We need a carrier for the robot's electronics, wired on the bench and fitted as one unit; 200 a year. Datum: rear face of the seated battery, centre line, top of the floor posts.

Four M4 posts stand 21 and 216 mm behind the datum, 24 mm either side. It carries four drivers (96 × 52 × 26 mm, centres at 68 and 170, ±60, M4 holes 86 apart lengthwise), a fuse block at 44 (M4 at ±24), a 120 × 62 controller centred at 149 (M3 at ±56, ±27 and its middle) and a stuck-on receiver at 75.

The floor is 7.7 mm below the posts. The motors hang 40 mm above them from 83 back, and their gearboxes start at 228. The carrier enters ahead of the motors, through a 173 mm opening, and slides back. The 5 kg battery drops in from above, up to 10 mm too far back, and must be led to its seat. Dry, but it shakes.

The drivers reach 86 mm either side of the centre line, so I make the plate 172 mm wide, which just passes the 173 mm opening. It ends at 222 mm, 6 mm short of the gearboxes. With 26 mm drivers on 2.3 mm of sheet, about 12 mm stay free under the motors.

The battery needs a guide just where the plate begins, so the front edge becomes one. I fold it up and back over the plate, 18° from upright and 34 mm high. It leans back 11 mm, which catches a pack that comes in 10 mm too far back.

It is laser-cut and folded 5052 aluminium, left bare since it stays dry. The units are screwed from above into clinched M4 nuts, because nobody reaches under the plate once it is in. The nuts are 2 mm high and fit the 7.7 mm below. Five clinched posts carry the controller, and four 4.5 mm holes meet the floor posts.

The model, in OpenSCAD:

```openscad
// Electronics plate. x runs rearward from the robot's middle: the datum, the seated battery's rear face, lies at x = -48. The plate's underside, on the floor posts, is z = 0.

$fn = 96;

SHEET = 2.28;
SHEET_R = 2.5;
CLEAR_M4 = 4.5;
CLINCH_HOLE_M3 = 4.2;
CLINCH_HOLE_M4 = 5.4;
SIDES = [-1, 1];
TUB_Z = 56;  // underside
BAY_X = -128;
BATTERY_X = BAY_X;
BATTERY_L = 160;
// the folded front edge: degrees from upright, and the height of its top, from the same zero as TUB_Z
RAMP_LEAN = 18;
RAMP_TOP = 100;
POST_H = 10;
CARRIER_END = 174;
CARRIER_W = 172;
CARRIER_Z = TUB_Z + POST_H;
CARRIER_R = 5;
CARRIER_SCREWS = [for (x = [-27, 168], s = SIDES) [x, s * 24]];
DRIVER_X = [20, 122];
DRIVER_Y = 60;
DRIVER_SCREWS = [[-43, 0], [43, 0]];
BOARD_X = 101;
BOARD_SCREWS = [for (e = SIDES, s = SIDES) [e * 56, s * 27], [0, 0]];
BLOCK_X = -4;
BLOCK_SCREWS = [[0, -24], [0, 24]];
CARRIER_NUTS = [
    for (x = DRIVER_X, s = SIDES, d = DRIVER_SCREWS) [x, s * DRIVER_Y] + d,
    for (p = BLOCK_SCREWS) [BLOCK_X, 0] + p
];

FRONT_X = BATTERY_X + BATTERY_L / 2;
RAMP_H = RAMP_TOP - CARRIER_Z;
EPS = 0.1;

function arc(centre, r, from, to, steps = 32) =
    [for (i = [0:steps])
        let (a = from + (to - from) * i / steps)
        centre + r * [cos(a), sin(a)]];

// The side view of the bent sheet: x along the plate, y up.
module section() {
    outer_r = SHEET_R + SHEET;
    bend = [FRONT_X + outer_r / tan((90 - RAMP_LEAN) / 2), outer_r];
    top = [FRONT_X + RAMP_H * tan(RAMP_LEAN), RAMP_H];
    polygon(concat(
        [[CARRIER_END + EPS, 0]],
        arc(bend, outer_r, 270, 180 - RAMP_LEAN),
        [top, top + SHEET * [cos(RAMP_LEAN), -sin(RAMP_LEAN)]],
        arc(bend, SHEET_R, 180 - RAMP_LEAN, 270),
        [[CARRIER_END + EPS, SHEET]]
    ));
}

module holes(points, d) {
    for (p = points)
        translate(p) circle(d = d);
}

// The top view, with rounded rear corners and all holes.
module plan() {
    difference() {
        hull() {
            translate([FRONT_X, -CARRIER_W / 2])
                square([SHEET, CARRIER_W]);
            for (s = SIDES)
                translate([CARRIER_END - CARRIER_R, s * (CARRIER_W / 2 - CARRIER_R)])
                    circle(CARRIER_R);
        }
        holes(CARRIER_SCREWS, CLEAR_M4);
        holes(CARRIER_NUTS, CLINCH_HOLE_M4);
        holes([for (p = BOARD_SCREWS) [BOARD_X, 0] + p], CLINCH_HOLE_M3);
    }
}

intersection() {
    rotate([90, 0, 0])
        linear_extrude(CARRIER_W + 2 * EPS, center = true)
            section();
    translate([0, 0, -EPS])
        linear_extrude(RAMP_H + 2 * EPS)
            plan();
}
```
